A small tracked robot needs its tail closed by a panel that also keeps the two hull sides 137 mm apart between their inner faces. The rear edge of each side is straight, 38 mm from corner to corner before they are rounded, and leans 11° from upright with its foot further back; measured from its top corner, each side has two 3.4 mm holes, 12 and 24 mm down the edge and 7.5 mm in from it, and the panel's outer face should lie flush with the edge. When the robot reverses into a chair leg, the panel takes up to 20 N at its middle; the inside can be reached from above during assembly, and 2,000 are needed a year.

Taking the lean as the panel's own plane keeps the part simple: it is a flat strip with two square flanges, and the holes in the sides set the 11°. I cut it by laser from 1.5 mm 5052-H32, bend it twice and anodise it.

The strip covers the edge from 1 to 35 mm down. The flanges turn inward and are 13 mm deep, which leaves room round the holes at 7.5 mm. Those are plain 3.4 mm holes, because a hand can hold nuts inside.

Three slots, each 4 mm wide, run across the face and leave 34 − 12 = 22 mm of metal at the middle. That metal is four strips, 94 mm long between the slots' ends. The chair leg is upright and the panel's foot lies further back, so the leg presses on the lowest strip alone, which is 6 mm wide. Were this strip clamped at the slots' ends, it would bend with 20 × 94 / 8 = 235 N mm at its middle, and as much the other way at its ends. With the panel's own ends taken as free to turn, the metal beside the slots gives way until it carries 10 × 21.5 = 215 N mm in the sense of the middle. The four strips share this change of 450 N mm by their widths, and the lowest takes 450 × 6 / 22 = 123 N mm more, 358 in all. Over a section modulus of 6 × 1.5² / 6 = 2.25 mm³ that makes 159 MPa, about four fifths of the 193 MPa at which this sheet typically yields. The strip springs back, but with little to spare; the bolted flanges hinder the turning and lower the stress somewhat.

The part in build123d (millimetres):

```python
"""Rear panel. x runs down the panel from the top corner of the hull sides, 1 mm above its own top edge; the outer face lies at z = 0."""

from math import acos, atan2, cos, degrees, radians, sin, tan
from build123d import *

CLEAR_M3 = 3.4
HULL_T = 1.5
HULL_Y = 70
INNER_Y = HULL_Y - HULL_T
NOSE_SLOT_WIDE = 4
HULL_FLANGE = 11
TAIL_HIGH = 35
TAIL_SCREWS, TAIL_SCREW_IN = (12, 24), 7.5


def polar(radius, angle, centre=(0, 0)):
    return centre[0] + radius * cos(radians(angle)), centre[1] + radius * sin(radians(angle))


def outline(corners):
    """A face through corners (x, y), or (x, y, r) where the corner is rounded."""
    runs = []
    for k, corner in enumerate(corners):
        here, before, after = (Vector(*c[:2]) for c in (corner, corners[k - 1], corners[(k + 1) % len(corners)]))
        if len(corner) == 2:
            runs.append([here])
            continue
        a, b = (before - here).normalized(), (after - here).normalized()
        half, r = acos(a.dot(b)) / 2, corner[2]
        runs.append([here + a * r / tan(half), here + (a + b).normalized() * (r / sin(half) - r), here + b * r / tan(half)])
    return arcs_and_lines(runs)


def arcs_and_lines(runs):
    """A face through single points and three-point arcs, joined by straight lines."""
    runs, edges = [[Vector(p) for p in run] for run in runs], []
    for run, following in zip(runs, runs[1:] + runs[:1]):
        if len(run) == 3:
            edges.append(Edge.make_three_point_arc(*run))
        if (following[0] - run[-1]).length > 1e-6:
            edges.append(Edge.make_line(run[-1], following[0]))
    face = Face(Wire(edges))
    return face if face.normal_at().Z > 0 else -face


def both_sides(corners):
    """Corners on the +y side, and their mirror images."""
    return corners + [(c[0], -c[1], *c[2:]) for c in reversed(corners) if c[1]]


def slot(a, b, wide):
    way = degrees(atan2(b[1] - a[1], b[0] - a[0]))
    return arcs_and_lines([[polar(wide / 2, way + turn + k, end) for k in (-90, 0, 90)] for end, turn in ((b, 0), (a, 180))])


def disc(d, at=(0, 0)):
    return Face(Wire.make_circle(d / 2, Plane((*at, 0))))


def bend(sheet, a, b, angle, t):
    """Adds a bend of radius t along the edge a to b of a sheet that lies to its left, upward for a positive angle.
    Gives the flange's plane: x along the bend from its middle, y away from it."""
    along = (Vector(b) - Vector(a)).normalized()
    middle = (Vector(a) + Vector(b)) / 2
    edge = sheet.location * Plane(middle, x_dir=-along, z_dir=(0, 0, 1)).location
    half, centre = (Vector(b) - Vector(a)).length / 2, 2 * t if angle > 0 else -t
    section = Face(Wire.make_polygon([(-half, 0, 0), (half, 0, 0), (half, 0, t), (-half, 0, t)]))
    revolve(section.moved(edge), Axis((0, 0, centre), (1 if angle > 0 else -1, 0, 0)).located(edge), abs(angle))
    return Plane(edge * Pos(0, 0, centre) * Rot(angle, 0, 0) * Pos(0, 0, -centre))


def tab(half, high, r=3):
    return outline([(-half, 0), (half, 0), (half, high, r), (-half, high, r)])


flat = INNER_Y - 2 * HULL_T
with BuildPart() as panel:
    with BuildSketch():
        add(outline(both_sides([(TAIL_HIGH, flat), (1, flat)])))
        add([slot((x, -45), (x, 45), NOSE_SLOT_WIDE) for x in (9, 18, 27)], mode=Mode.SUBTRACT)
    extrude(amount=HULL_T)
    for way in (-1, 1):
        with BuildSketch(bend(Plane.XY, *[(TAIL_HIGH, flat * way), (1, flat * way)][::way], 90, HULL_T)):
            add(tab((TAIL_HIGH - 1) / 2, HULL_FLANGE - 1))
            add([disc(CLEAR_M3, (way * (x - (TAIL_HIGH + 1) / 2), TAIL_SCREW_IN - 2 * HULL_T)) for x in TAIL_SCREWS], mode=Mode.SUBTRACT)
        extrude(amount=HULL_T)

result = panel.part
```
